The gauge unit's front panel has four keys at its lower left, and the raw openings round them show. We need a dark cover that frames the keys and hides the openings.

Positions are in mm from the panel's centre, x to the right and y up. The keys lie at x = −151 and −127.5, and at y = −16 and −27.5. Each cap is 13 × 8 with 1.5 corner radii and stands 3 above the panel. The openings behind are 14 × 9 with sharp corners. Two flush fixing ends, 4.2 across, at (−180, −31) and (−111, −31) must disappear too.

The cover may fill x from −225 to −16 and y from −44 to −2. It lives indoors and feels only fingertips. The caps must stay easy to press. We build 100 a year.

Four keys must be framed, and four openings and two fixing ends hidden, by something that carries no load. A flat plate of dark acrylic, 168 × 31 × 1.5 mm, does this. It is cut by laser, so 100 a year need no tool. It is bonded to the panel, so it needs no screw holes.

At 1.5 mm thick it leaves the caps 1.5 mm proud, where a fingertip finds them. The windows are 13.8 × 8.8 mm. That is 0.4 mm clear of the cap on each side, yet 0.1 mm inside the edge of the panel's opening. Placed by eye, the plate can stray by more than that 0.1 mm and bare an edge. So, before the keys go in, it must be bonded over two stepped plugs, pushed from behind through two diagonally opposite openings: each fits the 14 × 9 mm opening below and the 13.8 × 8.8 mm window above. The windows' 1.5 mm corner radii follow the caps and cover the opening's sharp corners. Between the upper and lower windows 2.7 mm of acrylic remains.

The plate's left edge lies at x = −186.5, which covers the outer fixing end with 4.4 mm to spare.

The part in FreeCAD (millimetres):

```python
"""Left key mask.

The origin is the middle of its back face, which lies at x = -102.5, y = -20.5 from the panel's centre.
"""

import FreeCAD as App
import Part
from FreeCAD import Vector

MASK_W = 168
MASK_X = -17
MASK_PITCH = 171
MASK_T = 1.5
KEYS_H = 31
MASK_SPAN = 72
KEY = (13, 8)
KEY_ROWS = (-16, -27.5)
KEYS_LEFT = [(x, y) for x in (-151, -127.5) for y in KEY_ROWS]


def brick(w, h, z0, z1, at=Vector(0, 0, 0), r=0):
    """A block centred on at in x and y, its upright edges rounded by r."""
    box = Part.makeBox(w, h, z1 - z0, at + Vector(-w / 2, -h / 2, z0))
    if r:
        middle = at.z + (z0 + z1) / 2
        upright = [e for e in box.Edges if abs(e.CenterOfMass.z - middle) < 1e-6]
        box = box.makeFillet(r, upright)
    return box


frame = Vector(MASK_X - MASK_PITCH / 2, (KEYS_H - MASK_SPAN) / 2, 0)

mask = brick(MASK_W, KEYS_H, 0, MASK_T)
windows = [
    brick(KEY[0] + 0.8, KEY[1] + 0.8, 0, MASK_T, Vector(x, y, 0) - frame, r=1.5)
    for x, y in KEYS_LEFT
]

result = mask.cut(windows)
Part.show(result)
```
